- Trips an inductive switch just before a robot's carriage reaches its left buffer, and keeps it tripped while the buffer squeezes.
- Datum: rear face of the carriage's back plate, at the level of the switch's top; the trip line is x 0, with x to the right.
- The switch sits on the bridge, sensing upward, with its eye 73.5 behind the plate. Its range is 5 mm.
- The carriage passes over it sideways at up to 1.43 m/s without touching.
- The switch must trip 15 before buffer contact and stay tripped through 20 of squeeze.
- Back plate: two M4 threads at x 8, 24 and 42 above the datum.
- Dry hall; 50 a year.

An inductive switch needs steel over its eye and nothing more, so this is an angle of 2 mm DC01 sheet, laser-cut, bent once, tumbled and zinc-plated.

The horizontal leg runs 2 mm above the switch, which avoids contact and stays well inside the 5 mm range. It reaches 81.5 mm back, 8 mm past the eye. Its left edge is the trip line. From tripping to a squeezed buffer the carriage moves 35 mm, so I make the flag 47 mm wide and the switch is still covered by 12 mm.

The upright leg is 48 mm high and lies flat on the back plate. Two 4.5 mm holes, one above the other, take the M4 screws and stop the flag from turning. The lower hole is well clear of the bend, whose inner radius is 2 mm.

The part in FreeCAD (millimetres):

```python
"""Y flag. Its z 0 is the underside of the horizontal leg, 2 above the switch's top."""

import FreeCAD as App
import Part
from FreeCAD import Vector

PLATE = 19  # 20 mm plate, machined on both faces
SEAT_STOCK = 4.5  # is machined off the 12 mm steel under the guide rails and under the bridge
SEAT = 12 - SEAT_STOCK
TUBE = 200
CLEAR = {3: 3.4, 4: 4.5, 5: 5.5, 6: 6.6, 8: 9, 10: 11, 12: 13.5}
RUNWAY_TOP = 2210
GUIDE_H = 40
BRIDGE_FACE = 1430
SADDLE_BOTTOM = RUNWAY_TOP + SEAT + GUIDE_H
SADDLE_TOP = SADDLE_BOTTOM + PLATE
BRIDGE_Z = SADDLE_TOP + SEAT + TUBE / 2
BACK_REAR = BRIDGE_FACE - SEAT - GUIDE_H
SENSOR_H = 8
SENSOR_GAP = 2
Y_SENSOR_BACK = 34
FLAG_T = 2
Y_FLAG_W = 47
Y_FLAG_SCREW = 8
X, Y = Vector(1, 0, 0), Vector(0, 1, 0)


def folded(profile, t):
    """The section of a bent sheet in the plane YZ, from its middle line; the inner radius is one thickness."""
    a, b, c = [Vector(0, y, z) for y, z in profile]
    u, v = (a - b).normalize(), (c - b).normalize()  # along the two legs, square to each other
    middle = (u + v).normalize()
    centre = b + (u + v) * (1.5 * t)
    inner = [centre - d * t for d in (v, middle, u)]
    outer = [centre - d * (2 * t) for d in (u, middle, v)]
    a_in, a_out = a + v * (t / 2), a - v * (t / 2)
    c_in, c_out = c + u * (t / 2), c - u * (t / 2)
    edges = [
        Part.makeLine(a_out, a_in),
        Part.makeLine(a_in, inner[0]),
        Part.Arc(*inner).toShape(),
        Part.makeLine(inner[2], c_in),
        Part.makeLine(c_in, c_out),
        Part.makeLine(c_out, outer[0]),
        Part.Arc(*outer).toShape(),
        Part.makeLine(outer[2], a_out),
    ]
    return Part.Face(Part.Wire(edges))


Y_FLAG_Z = BRIDGE_Z + TUBE / 2 + SENSOR_H + SENSOR_GAP
Y_FLAG_SCREWS = (Y_FLAG_Z + 22, Y_FLAG_Z + 40)
Y_FLAG_PROFILE = [(FLAG_T / 2, 48), (FLAG_T / 2, FLAG_T / 2), (BRIDGE_FACE + Y_SENSOR_BACK - BACK_REAR, FLAG_T / 2)]

flag = folded(Y_FLAG_PROFILE, FLAG_T).extrude(X * Y_FLAG_W)
for z in Y_FLAG_SCREWS:
    flag = flag.cut(Part.makeCylinder(CLEAR[4] / 2, FLAG_T, Vector(Y_FLAG_SCREW, 0, z - Y_FLAG_Z), Y))

result = flag
Part.show(result)
```
